Cables in our shuttle need something to be tied to above the control units. Five identical cross members per vehicle do this, 500 a year.

Each spans two upright side plates whose inner faces are 593.9 mm apart. Both plates have a 4.5 mm hole on the member's axis, reached from outside. Taking that axis as datum, the units' sockets end 18 mm below it, and the cables lie on top. Allow 10 N of cable weight at mid-span. Cable ties must not be cut by edges. Dry, indoors; the member comes out when a unit is replaced.

A round bar has no edge to cut a tie, so I saw 9.525 mm 6061-T6 bar to 593.6 ±0.2 mm and tap each end M4, 9 mm deep. One screw through each side plate holds it, and two screws free it for service. If the bar were exactly as long as the gap between the plates, one that is sawn slightly long would not go in. The shorter length leaves 0.1 to 0.5 mm of play, which the screws draw up.

With 10 N in the middle and the ends taken as hinged, the sag is F L³/(48 E I) = 10 x 594³/(48 x 69,000 x 404) = 1.6 mm. The bar's underside is 13 mm above the sockets, so that is harmless. The diameter also leaves 2.8 mm of wall round the M4 thread.

CAD program (FreeCAD, mm):

```python
"""Lacing rod. Spans the side plates over the units, and carries the harness."""

import FreeCAD as App
import Part
from FreeCAD import Vector

PLATE = 9.53
PITCH = {3: 0.5, 4: 0.7, 5: 0.8, 6: 1, 8: 1.25}
CORE = {3: 2.5, 4: 3.3, 5: 4.2, 6: 5, 8: 6.8}
Z = Vector(0, 0, 1)
SIDE_OUT = 306.5
LACING_D = 9.525


def blind(d, depth):
    """What tap and drill take from a blind hole whose mouth is at z = 0."""
    r, floor = CORE[d] / 2, depth + 2 * PITCH[d]
    thread = Part.makeCylinder(d / 2, depth, Vector(0, 0, -depth))
    drill = Part.makeCylinder(r, floor, Vector(0, 0, -floor))
    tip = Part.makeCone(r, 0, 0.6 * r, Vector(0, 0, -floor), -Z)
    return thread.multiFuse([drill, tip]).removeSplitter()


LACING_PLAY = 0.34                                    # between the side plates, for a rod that is sawn to 593.6 +-0.2
LACING_HALF = SIDE_OUT - PLATE - LACING_PLAY / 2

rod = Part.makeCylinder(LACING_D / 2, 2 * LACING_HALF, Vector(0, 0, -LACING_HALF))
for way in (-Z, Z):
    hole = blind(4, 9)
    hole.Placement = App.Placement(way * LACING_HALF, App.Rotation(Vector(1, 0, 0), 180 if way.z < 0 else 0))
    rod = rod.cut(hole)

result = rod
Part.show(result)
```
